The hand pump of a hydraulic press works at 40 MPa and about 40 strokes a minute in an aluminium block, and needs a replaceable liner for its 9.98 mm plunger, 300 a year. Measured from the top of a copper washer (13.2 x 18 mm) at the bottom of the pump bore, the block is tapped M20 x 1.5 from 1 to 11.5 mm and then opens to 20.5 mm, the only way in; a return spring, 15.4 mm inside and 19 mm outside, needs a seat at 12 mm. The plunger's tip moves between 4.1 and 0.2 mm, its O-ring groove lies 4 to 7.9 mm behind the tip, and its shoulder, 24.5 mm behind the tip, must keep 1 mm clear at the end of the stroke.

A seal sliding at 40 MPa needs a hard, smooth bore, which the aluminium block can't give. I turn the sleeve from 42CrMo4, nitride it and hone the bore to 10 mm, for 0.02 mm play on the plunger.

The nose is 18 mm across and presses on the copper washer. Hoop stress there is 40 × (9² + 5²) / (9² - 5²) = 76 MPa. Oil on the nose pushes the sleeve out with up to 40 MPa × 176 mm² = 7 kN, which the M20 x 1.5 thread carries.

Behind the thread, a 13 mm hexagon takes a deep socket down the 20.5 mm bore. Its wall is only 1.5 mm, and 0.8 mm at the very end, but the plunger's seal stays within the first 12 mm, so pumping pressure doesn't reach it. The hexagon's corners are turned to 14.5 mm and guide the spring.

The length of 23.7 mm leaves the 1 mm under the plunger's shoulder. A cone at the back eases the O-ring in.

CAD program (build123d, mm):

```python
"""Pump sleeve."""

from math import radians, sin, tan
from build123d import *

UP = (0, 0, 1)
DOWN = (0, 0, -1)
EDGE = 0.5  # chamfer
DRILL_POINT = 118
SEAL_LEAD_ANGLE = 30
SEAL_LEAD_L = 1.2
SEAL_MOUTH = 2 * SEAL_LEAD_L * tan(radians(SEAL_LEAD_ANGLE))
SHAFT_Y = 25
SWING = 85  # degrees forward from upright
THROW = 3  # the eccentric's offset
ROLLER_D = 25  # needle bearing NK 17/20
HARDEST_AT = 60  # degrees of swing; the hand then bears down more than it pulls forward, and the press stands at 2 t
ECCENTRIC_Y = SHAFT_Y + THROW * sin(radians(HARDEST_AT))
PLUNGER_D = 10
PLUNGER_L = 24.5
PLUNGER_PILOT_L = 1.5
PLUNGER_HEAD_T = 2.5
PLUNGER_HEAD_Z = PLUNGER_L + PLUNGER_PILOT_L
PLUNGER_TOP = PLUNGER_HEAD_Z + PLUNGER_HEAD_T
PLUNGER_SPARE = 1  # travel left when the lever is on its forward stop
PLUNGER_TRAVEL = THROW * (sin(radians(HARDEST_AT)) + sin(radians(SWING - HARDEST_AT)))
PLUNGER_Y = ECCENTRIC_Y - ROLLER_D / 2 - PLUNGER_TOP
SLEEVE_Y = -17.5
SLEEVE_M = 20
SLEEVE_NOSE_D = 18
SLEEVE_NOSE_L = 3.5
SLEEVE_THREAD_TO = 12
SLEEVE_HEX = 13
SLEEVE_GUIDE_D = 14.5  # the hexagon's corners, turned to guide the spring
SLEEVE_L = PLUNGER_Y + PLUNGER_L - PLUNGER_TRAVEL - PLUNGER_SPARE - SLEEVE_Y


def point_length(d, angle=DRILL_POINT):
    """How far a drill's point runs ahead of the diameter d."""
    return d / 2 / tan(radians(angle / 2))


def half_section(*corners):
    """The sketch of a turned shape, from corners (diameter, z)."""
    with BuildSketch(Plane.XZ) as sketch:
        Polygon(*[(d / 2, z) for d, z in corners], align=None)
    return sketch.sketch


def stepped(start, *steps):
    """The half section of a stepped shaft that begins at z = start; each step is (diameter, z of its end)."""
    corners, z = [(0, start)], start
    for d, end in steps:
        corners += [(d, z), (d, end)]
        z = end
    return half_section(*corners, (0, z))


def hexagon(across_flats, plane):
    with BuildSketch(plane) as sketch:
        RegularPolygon(across_flats / 2, 6, major_radius=False)
    return sketch.sketch


def drill(at, way, *steps, flat=False):
    """Cuts a stepped hole; each step is (diameter, depth). It ends in a drill's point unless it is flat."""
    corners, z = [(0, 0)], 0
    for d, depth in steps:
        corners += [(d, z), (d, depth)]
        z = depth
    point = 0 if flat else point_length(steps[-1][0])
    section = half_section(*corners, (0, z + point))
    revolve(Plane(at, z_dir=way).location * section, Axis(at, way), mode=Mode.SUBTRACT)


def seal_lead_in(at, way, d):
    """Cuts the cone that eases an O-ring into a bore."""
    section = half_section((0, 0), (d + SEAL_MOUTH, 0), (d, SEAL_LEAD_L), (0, SEAL_LEAD_L))
    revolve(Plane(at, z_dir=way).location * section, Axis(at, way), mode=Mode.SUBTRACT)


def rims(builder, *circles):
    """The round edges at each (diameter, z)."""
    return [
        edge
        for edge in builder.edges().filter_by(GeomType.CIRCLE)
        if any(abs(2 * edge.radius - d) < 1e-3 and abs(edge.arc_center.Z - z) < 1e-3 for d, z in circles)
    ]


with BuildPart() as sleeve:
    revolve(stepped(SLEEVE_THREAD_TO, (SLEEVE_GUIDE_D, SLEEVE_L)), Axis.Z)
    chamfer(rims(sleeve, (SLEEVE_GUIDE_D, SLEEVE_L)), EDGE)
    extrude(hexagon(SLEEVE_HEX, Plane.XY), SLEEVE_L, mode=Mode.INTERSECT)
    revolve(stepped(0, (SLEEVE_NOSE_D, SLEEVE_NOSE_L), (SLEEVE_M, SLEEVE_THREAD_TO)), Axis.Z)
    drill((0, 0, 0), UP, (PLUNGER_D, SLEEVE_L))
    chamfer(rims(sleeve, (SLEEVE_M, SLEEVE_NOSE_L), (SLEEVE_M, SLEEVE_THREAD_TO)), EDGE)
    seal_lead_in((0, 0, SLEEVE_L), DOWN, PLUNGER_D)

result = sleeve.part
```
